Between a robot's tool face and a suction head we need a spacer that both can be screwed to by hand. Zero is the tool face, positive toward the head.

The tool face follows ISO 9409-1-50-4-M6: a 63 mm boss that stands 6.5 mm high, and four M6 threads 8.6 mm deep on a 50 mm circle at 0°, 90°, 180° and 270°. A 6 mm dowel at 135° on the same circle stands 4 mm proud.

The head begins at 39 mm. It has a 32 mm spigot 3 mm long and four M4 screws on a 48 mm circle at 45°, 135°, 225° and 315°, reaching 9 mm in. It must fit one way only, by a 3 mm dowel at 28.8 mm radius and 45°.

If the cups hit something, the wrist pushes about 95 N sideways at 215 mm. Users handle it, so no sharp edges.

The hard part is reaching the M6 screws with the head above them. Four windows, 26 mm wide, are milled into a turned body directly over those screws, and four legs remain at 45° between them. The legs are also where the head's M4 threads and dowel need metal. An ordinary 5 mm key still doesn't fit under the head: its short arm is 28 mm long, and only 24 mm are free above the M6 screws' heads. So the spool is screwed on before the head; to reach these screws with the head on, the key's short arm must be cut to 20 mm.

Below the windows a 73 mm collar is 9 mm thick under the screw heads, so M6 × 16 screws engage 7 mm. It drops 6 mm over the boss with 0.1 mm of play. Since the dowel stands only 4 mm proud, the collar centres first and the dowel finds its hole easily.

The 32 mm bore takes the head's spigot. At the legs' foot 95 N gives 19.6 N m, under 3 MPa in legs of about 230 mm² each, so 6061 aluminium has ample strength. Tumbling breaks all edges by 0.2 to 0.3 mm before anodising.

CAD program (build123d, mm):

```python
"""Tool spool."""

import math
from build123d import *

TOOL_TURN = 135
LEAD_IN = 0.5
PILOT_PLAY = 0.1
PITCH = {2.5: 0.45, 3: 0.5, 4: 0.7, 5: 0.8, 6: 1}
CLEARANCE = {2.5: 2.9, 3: 3.4, 4: 4.5, 5: 5.5, 6: 6.6}
PIN_D = 3
PIN_HOLE = 4.5
FACE_R = 31.5
FACE_PCR = 25
FACE_RECESS = 6
FACE_PIN = 6
COLLAR_R, COLLAR_Z, SPOOL_R, SPOOL_BORE_R, SPOOL_H, SPOOL_WINDOW = 36.5, (-6, 9), 31.5, 16, 39, 26
DISC_PCR = 24
DISC_DOWEL_AT = (28.8, 45)


def tan(degrees):
    return math.tan(math.radians(degrees))


DOWN = (Align.CENTER, Align.CENTER, Align.MAX)
FLIP = Rot(180, 0, 0)


def polar(r, degrees):
    return r * math.cos(math.radians(degrees)), r * math.sin(math.radians(degrees))


def around(r, angles, z=0):
    return [Rot(0, 0, angle) * Pos(r, 0, z) for angle in angles]


def broken(corners):
    """An outline of (r, z) corners; a third number is that corner's chamfer."""
    points = []
    for k, (r, z, *size) in enumerate(corners):
        for other in (corners[k - 1], corners[(k + 1) % len(corners)]) if size else ():
            share = size[0] / math.dist((r, z), other[:2])
            points.append((r + (other[0] - r) * share, z + (other[1] - z) * share))
        if not size:
            points.append((r, z))
    return points


def half_section(corners, rounds=()):
    """The sketch of a turned shape; rounds: (corner's index, radius)."""
    with BuildSketch(Plane.XZ) as section:
        with BuildLine():
            Polyline(broken(corners), close=True)
        make_face()
        for k, radius in rounds:
            fillet(section.vertices().sort_by_distance(corners[k][:2])[0], radius)
    return section.sketch


def turned(corners, rounds=()):
    with BuildPart() as body:
        revolve(half_section(corners, rounds), Axis.Z)
    return body.part


def drilled(d, depth):
    """The room of a blind hole, down from z = 0."""
    return turned([(0, 0), (d / 2, 0), (d / 2, -depth), (0, -depth - d / 2 / tan(70))])


def tapped(d, depth):
    """The room of a blind thread, drilled three pitches deeper."""
    core, floor = (d - PITCH[d]) / 2, depth + 3 * PITCH[d]
    return turned([(0, 0), (d / 2, 0), (d / 2, -depth), (core, -depth), (core, -floor), (0, -floor - core / tan(70))])


def tool_spool_profile():
    low, high = COLLAR_Z
    return [(SPOOL_BORE_R, 0), (FACE_R + PILOT_PLAY / 2, 0), (FACE_R + PILOT_PLAY / 2, low, LEAD_IN), (COLLAR_R, low, LEAD_IN), (COLLAR_R, high, 1),
            (SPOOL_R, high), (SPOOL_R, SPOOL_H, LEAD_IN), (SPOOL_BORE_R, SPOOL_H, LEAD_IN)]


with BuildPart() as spool:
    revolve(half_section(tool_spool_profile()), Axis.Z)
    with BuildSketch(Plane.XY.offset(COLLAR_Z[1])):
        with PolarLocations(FACE_PCR + 12, 4):
            SlotCenterToCenter(20, SPOOL_WINDOW)
    extrude(amount=SPOOL_H, mode=Mode.SUBTRACT)
    with PolarLocations(FACE_PCR, 4):
        Hole(CLEARANCE[6] / 2)
    with Locations(*around(DISC_PCR, range(45, 360, 90), SPOOL_H)):
        add(tapped(4, 10.5), mode=Mode.SUBTRACT)
    with Locations(around(FACE_PCR, [TOOL_TURN])[0] * FLIP):
        add(drilled(FACE_PIN + 0.1, FACE_RECESS + 1), mode=Mode.SUBTRACT)
        Cone(FACE_PIN / 2 + 0.05, FACE_PIN / 2 + 0.05 + LEAD_IN, LEAD_IN, align=DOWN, mode=Mode.SUBTRACT)
    with Locations((*polar(*DISC_DOWEL_AT), SPOOL_H)):
        add(drilled(PIN_D, PIN_HOLE), mode=Mode.SUBTRACT)

result = spool.part
```
